- Closes an unused port for an aerial mast on top of a drone's arm, so that rain and spray stay out of the arm.
- Datum: floor of the port's recess, on the port's vertical axis.
- The recess is 15 mm across at its floor and widens upwards. It is about 1.4 mm deep.
- Below the floor a 10 mm hole passes through about 2.8 mm of nylon, then 4.5 mm of aluminium tube.
- Power wires run in the tube. Nothing may reach more than 7 mm below the datum.
- Fitted and removed by hand, without tools. It must not shake out in flight.
- Outdoors, with pesticide mist.
- Four per machine, 12,000 a year.

Hand fitting, sealing and holding against vibration all point to an elastic push-in plug, so it is pressed in EPDM.

The stem is 10.6 mm in a 10 mm hole, an interference of 6 %, which both seals and holds. It reaches 4.8 mm down: through the nylon and into the aluminium, but short of the wires. Its end is tapered to start in the hole. The stem is cored from below to about 6 mm, so its wall can give way under a thumb; a solid stem would be much harder to push in.

The head is 14.4 mm across, so it drops into the 15 mm recess and covers the hole's edge. It is 3.6 mm high and stands about 2 mm above the arm, enough for a fingernail to lift it.

CAD program (OpenSCAD, mm):

```openscad
// Port plug. Shuts the port for an aerial mast.

$fn = 96;

port_d = 10;
stretch = 1.06;  // the free stem's diameter over the hole's

r = stretch * port_d / 2;

rotate_extrude()
    polygon([
        [0, 3.6], [6, 3.6], [7.2, 2.6], [7.2, 0], [r, 0],
        [r, -4], [r - 0.8, -4.8], [3, -4.8], [2.8, 1], [0, 1]
    ]);
```
